- Keeps two parallel runway girders from shifting lengthwise against each other when a carriage drives along a rack on only one of them.
- The girders' top faces are level, 150 mm wide over corners of 16 mm radius, with centre lines 820 mm apart.
- The brace runs diagonally from one centre line to the other, with 1,420 mm between its ends along the runway.
- Roof steel lies 120 mm above the girders' tops.
- Two shorter members meet it at the middle, from either side, to complete a cross.
- Push or pull: 7.5 kN along the runway at worst, taken by this brace alone.
- Painted steelwork in a spray booth; no open pockets for overspray.
- Needed: 80 a year.

The diagonal is √(820² + 1,420²) = 1,640 mm, so I saw square tube to that length with plain square ends. Each end stops at a girder's centre line and lies on the flat of its top for (75 − 16)/sin 30° = 118 mm, enough for a weld along both sides without gussets.

The force along the brace is 7.5/cos 30° = 8.7 kN. A 40 × 40 × 3 mm tube in S355 buckles at roughly 70 kN over its full length, even without help from the short members at its middle. A flat bar would be lighter, but it would buckle under push, and the carriage drives both ways.

At 40 mm high the tube clears the roof steel by 80 mm. Its flat sides give the short members a plain face to be welded to, and the open ends take standard plugs.

The model, in CadQuery:

```python
"""Long brace."""

import cadquery as cq

BRACE = 40
BRACE_L = 1640
TUBE_WALL = 3


def box_bar(length, w, h, radius):
    return cq.Workplane("XY").box(length, w, h).edges("|X").fillet(radius)


def box_section(length, w, h, wall=TUBE_WALL, radius=2 * TUBE_WALL):
    bore = box_bar(length, w - 2 * wall, h - 2 * wall, radius - wall)
    return box_bar(length, w, h, radius).cut(bore)


brace = box_section(BRACE_L, BRACE, BRACE)

result = brace
```
